The main half of a kettle's hollow loop handle; a second half closes it from outside. Coordinates in mm: x rearward from the jug's axis, y sideways, z above the worktop.

- Jug wall: x 80 at z 25, 74 at z 103, 66.6 at z 167, 59.3 at z 200, 51 at z 222.
- Upper fixing: two 5.6 mm spigots at y ±9, z 200, ending at x 61.2, bored for ST2.9 screws.
- Lower fixing: M3 stud square to the wall at z 62, with a 4.5 mm spacer ending 4 from the wall.
- Steam switch: screwed at x 107, z 178; fed by an 8.4 mm rubber nozzle at z 200. Its 10 x 3.2 outlet at z 193 releases condensate towards the wall.
- Two leads leave the wall at z 50.
- Outer half: ST2.9 screws at x 119.5, z 160 and x 126, z 88, and a hook at each end.
- 80 N upward at the grip; finger gap 25 or more.
- 200,000 a year.

Switch and leads must be laid in from outside, so this half is an open channel, moulded in flame-retardant PP with mostly 2 mm walls. Two slides form the outside and the finger gap.

A spine 42 mm wide and 190 mm high lies on the jug and spreads the load. The grip stands 31 to 33 mm from it along its main length. At both ends the loop closes to a full collar with a ledge inside, which takes the outer half's hook.

With 80 N at the grip, about 51 mm out from the spigots, the stud 138 mm lower sees 80 x 51 / 138 = 30 N. A pad round the spacer lets the nut tighten on steel.

The spine's back is hollowed by 1.5 mm. Condensate from the switch runs down there, under a cross rib at z 200, and out through a slot at the foot. Down to z 56 the spine's web keeps it away from the leads.

The model, in CadQuery:

```python
"""Handle. Spine and inner half of the loop, with a collar at each end for the cover to clip into."""

import cadquery as cq
from math import asin, cos, dist, radians, sin, tan

WALL = 2
DRAFT = 1
PILOT, CLEAR, BOSS = 2.3, 3.3, 6.4  # holes and boss for ST2.9 screws
SHELL_R, SHELL_Z, LEAN = 80, 25, 3.2
SIDE = ((SHELL_R, SHELL_Z), 90 + LEAN, ((1855, 4.4), (202, 16.3), (6, 66.1)))
PORT_D, PORT_Z, SCREW_Y, SPIGOT_D = 8, 200, 9, 5.6  # steam port between the handle's screws
STUD_Z = 62
STUD_FLANGE = (4.5, 0.8)
HANDLE = ((46, 188.2, 46, 221.8, 16.3, 0.58), (60, 187.8, 61, 221.3, 16.1, 0.58), (73, 187.3, 76, 219.9, 15.9, 0.58),
          (83, 186.2, 90.5, 216.3, 15.7, 0.57), (91.5, 183.2, 104, 209.5, 15.5, 0.54), (97.5, 177, 114, 196.5, 15.3, 0.52),
          (101.5, 167.5, 120.5, 179, 15, 0.5), (104.7, 153, 125.3, 160, 14.5, 0.5), (107.3, 135, 129.2, 139, 14, 0.5),
          (109.3, 117, 132, 118, 14, 0.5), (110.3, 103, 133.6, 99, 14, 0.5), (109.6, 92, 133, 80, 14, 0.5),
          (106, 83, 126.5, 64, 14, 0.5), (99, 76.5, 113, 54, 14, 0.5), (87.5, 71.5, 96, 47, 14, 0.5), (72, 67, 78, 41.5, 14, 0.5))
FULLNESS, ROOT_R, FLARE = 2.4, 1.2, 0.028
SPINE_W, SPINE_T, SPINE_ENDS, SPINE_CORNER = 42, 3.5, (33.5, 223.3), 16
COLLARS = (61, 90)
COLLAR_R = 6
CLIPS = ((COLLARS[0], 219.3, -1, 14), (COLLARS[1], 46.4, 1, 8))  # x, z, way into the handle, root
CLIP_W = 8
LEDGE = (5, 1)
WEB = (56.3, 207)
SEAT_X = 64.5
STUD_PAD = 4
SWITCH_X = 107
SWITCH_Z = 178
COVER_FIX = ((119.5, 160), (126, 88))  # seats of the cover's screws
CHAMBER, EXHAUST_W, EXHAUST_Z = (66, 73), 10, (191.3, 194.5)  # wet end of the switch
SPIGOT_X = 61.2
NOZZLE_D = PORT_D + 0.4


def contour(start, heading, steps, off=0):
    """Tangent arcs, moved off to the right of their way: the start, then the middle and end of each arc."""
    (x, z), angle = start, heading - 90
    points = [(x + off * cos(radians(angle)), z + off * sin(radians(angle)))]
    for radius, turn in steps:
        cx, cz = x - radius * cos(radians(angle)), z - radius * sin(radians(angle))
        for a in (radians(angle + turn / 2), radians(angle + turn)):
            points.append((cx + (radius + off) * cos(a), cz + (radius + off) * sin(a)))
        angle += turn
        x, z = cx + radius * cos(radians(angle)), cz + radius * sin(radians(angle))
    return points


def block(x, y, z):
    return cq.Workplane(origin=(x[0], y[0], z[0])).box(x[1] - x[0], y[1] - y[0], z[1] - z[0], centered=False)


def taper(d, at, way, length, draft=DRAFT):
    """A round boss or core pin, d across at its start, that narrows along its way."""
    cone = cq.Solid.makeCone(d / 2, d / 2 - length * tan(radians(draft)), length, cq.Vector(*at), cq.Vector(*way))
    return cq.Workplane(obj=cone)


def jug(off=0):
    """The jug's solid form, off from the shell's outside."""
    start, *arcs = contour(*SIDE, off)
    profile = cq.Workplane("YZ").moveTo(*start)
    for middle, end in zip(arcs[::2], arcs[1::2]):
        profile = profile.threePointArc(middle, end)
    return (
        profile.lineTo(0, arcs[-1][1]).lineTo(0, 0).lineTo(start[0], 0).close()
        .revolve(360, (0, 0, 0), (0, 1, 0))
    )


def layer(inner, outer):
    return jug(outer).cut(jug(inner))


def on_wall(z):
    """The plane that touches the jug on the handle's side."""
    radius, lean = SIDE[2][0][0], radians(LEAN)
    angle = asin(sin(lean) + (z - SHELL_Z) / radius)
    x = SHELL_R + radius * (cos(angle) - cos(lean))
    return cq.Plane(origin=(x, 0, z), xDir=(0, 1, 0), normal=(cos(angle), 0, sin(angle)))


STUD_SEAT = on_wall(STUD_Z)
STUD_X = STUD_SEAT.origin.x
SEAMS = [(xi + (xo - xi) * share, zi + (zo - zi) * share) for xi, zi, xo, zo, _, share in HANDLE]


def handle_point(row, inset, flare, angle):
    """A point of the handle's section: a full oval from its inner to its outer line, widest at the seam."""
    xi, zi, xo, zo, half, share = row
    way, c, s = cq.Vector(xo - xi, 0, zo - zi), cos(radians(angle)), sin(radians(angle))
    depth = way.Length * (1 - share if c > 0 else share) - inset
    full = (abs(c) ** FULLNESS + abs(s) ** FULLNESS) ** (-1 / FULLNESS)
    y = (half - inset - flare * max(0, 100 - xi)) * s * full
    return cq.Vector(xi, y, zi) + way * share + way.normalized() * (depth * c * full)


def grip(inset=0, flare=0):
    """The handle's solid form, lofted through its rows; flare narrows it toward the jug, as draft for the inside of the arms."""
    run = [0]
    for a, b in zip(SEAMS, SEAMS[1:]):
        run.append(run[-1] + dist(a, b))
    rails = [
        cq.Edge.makeSpline([handle_point(row, inset, flare, angle) for row in HANDLE], parameters=run)
        for angle in range(210, 571, 8)
    ]
    skin = cq.Face.makeSplineApprox(
        [[rail.positionAt(run[-1] * k / 70, mode="parameter") for rail in rails] for k in range(71)],
        tol=0.03, minDeg=3, maxDeg=3,
    )
    ends = [cq.Face.makeFromWires(cq.Wire.assembleEdges([edge])) for edge in skin.Edges() if edge.IsClosed()]
    return cq.Workplane(obj=cq.Solid.makeSolid(cq.Shell.makeShell([skin, *ends])))


def cover_side():
    """The room beyond the handle's seam, in which the cover lies."""
    outline = (
        cq.Sketch()
        .spline(SEAMS)
        .segment((SEAMS[-1][0], 0)).segment((170, 0)).segment((170, 260)).segment((SEAMS[0][0], 260)).close()
        .assemble()
        .push([(COLLARS[0] - 50, 180), (COLLARS[1] - 50, 80)])
        .rect(100, 160, mode="s")
        .reset()
    )
    return (
        cq.Workplane("XZ", origin=(0, 50, 0))
        .placeSketch(outline)
        .extrude(100)
        .edges("|Y").filter(lambda edge: 10 < edge.Center().z < 250)
        .fillet(COLLAR_R)
    )


def spine_outline(inset=0):
    return (
        cq.Workplane("YZ", origin=(0, 0, sum(SPINE_ENDS) / 2))
        .rect(SPINE_W - 2 * inset, SPINE_ENDS[1] - SPINE_ENDS[0] - 2 * inset)
        .extrude(100)
        .edges("|X").fillet(SPINE_CORNER - inset)
    )


def spigots(play=0):
    """The bracket's two spigots, which pass through the shell into the handle."""
    return [taper(SPIGOT_D + play + 0.04, (SPIGOT_X - 5.5, side * SCREW_Y, PORT_Z), (1, 0, 0), 5.5 + 2 * play, 0.5) for side in (-1, 1)]


def exhaust(grow=0):
    """The switch's flat spout, which lets spent steam and condensate out behind the spine."""
    return block((SEAT_X - 1 - 20 * grow, CHAMBER[0] + 1), (-EXHAUST_W / 2 - grow, EXHAUST_W / 2 + grow), (EXHAUST_Z[0] - grow, EXHAUST_Z[1] + grow))


def is_root(edge):
    """Whether an edge of the half handle runs round an arm's root, from middle to middle."""
    return edge.Center().y > 5 and abs(edge.startPoint().y) < 0.1 and abs(edge.endPoint().y) < 0.1


shell = jug()
core = grip(WALL / 2)

# spine and loop, one half mirrored
handle = (
    grip()
    .cut(cover_side())
    .cut(jug(SPINE_T - 1))
    .union(layer(0, SPINE_T).intersect(spine_outline()))
    .intersect(block((0, 150), (0, 50), (0, 250)))
)
handle = handle.edges().filter(is_root).fillet(ROOT_R).mirror("XZ", union=True)

# hollow spine and arms
handle = handle.cut(jug(SPINE_T - WALL).intersect(spine_outline(WALL)))
web = jug(SPINE_T).intersect(block((0, 100), (-20, 20), WEB))
handle = handle.cut(grip(WALL, FLARE).cut(web))

# seat of the steam port and its screws
seat = cq.Workplane("YZ", origin=(SEAT_X, 0, PORT_Z)).slot2D(2 * SCREW_Y + SPIGOT_D + 2.6, SPIGOT_D + 2.6).extrude(-12)
seat = seat.union(cq.Workplane("YZ", origin=(SEAT_X, 0, PORT_Z)).circle(NOZZLE_D / 2 + 1.2).extrude(-12))
handle = handle.union(seat.cut(shell))
# roof of the wet channel behind the spine
handle = handle.union(layer(0, WALL).intersect(block((0, 100), (1 - SPINE_W / 2, SPINE_W / 2 - 1), (PORT_Z - 0.7, PORT_Z + 0.7))))

# stud pad
beyond = cq.Workplane(STUD_SEAT).workplane(offset=STUD_PAD).rect(30, 30).extrude(20)
pad = cq.Workplane("YZ", origin=(STUD_X - 1, 0, STUD_Z)).circle(5).extrude(10).cut(beyond).cut(shell)
handle = handle.union(pad)

# screw bosses
handle = handle.union(taper(BOSS, (SWITCH_X, 0, SWITCH_Z), (-1, 0, 0), 15, -DRAFT).intersect(core))
for x, z in COVER_FIX:
    handle = handle.union(taper(BOSS, (x - WALL, 0, z), (-1, 0, 0), 20, -DRAFT).intersect(core))
    handle = handle.cut(taper(PILOT + 0.1, (x - WALL, 0, z), (-1, 0, 0), 11.6, 0.6))

# ledges for the cover's clips
for x, z, way, _ in CLIPS:
    ledge = (
        cq.Workplane(cq.Plane(origin=(x, 0, z + way * (LEDGE[1] - 3)), xDir=(0, 1, 0), normal=(-1, 0, 0)))
        .rect(CLIP_W + 2, 6)
        .extrude(LEDGE[0], taper=0.6)
    )
    handle = handle.union(ledge.intersect(core))

# holes
for d, y in ((NOZZLE_D + 0.3, 0), (CLEAR - 0.1, -SCREW_Y), (CLEAR - 0.1, SCREW_Y)):
    handle = handle.cut(taper(d, (SEAT_X + 1, y, PORT_Z), (-1, 0, 0), 11, 0.6))
for tool in (*spigots(0.1), exhaust(0.1)):
    handle = handle.cut(tool)
handle = handle.cut(taper(STUD_FLANGE[0] + 0.8, (STUD_X - 1, 0, STUD_Z + 0.15), (1, 0, 0), STUD_PAD + 2, 0.5))
handle = handle.cut(taper(PILOT + 0.1, (SWITCH_X, 0, SWITCH_Z), (-1, 0, 0), 8, 0.5))
handle = handle.cut(block((70, 90), (-9, 9), (SPINE_ENDS[0] - 1, SPINE_ENDS[0] + 3)).intersect(jug(1)))  # condensate drain

result = handle
```
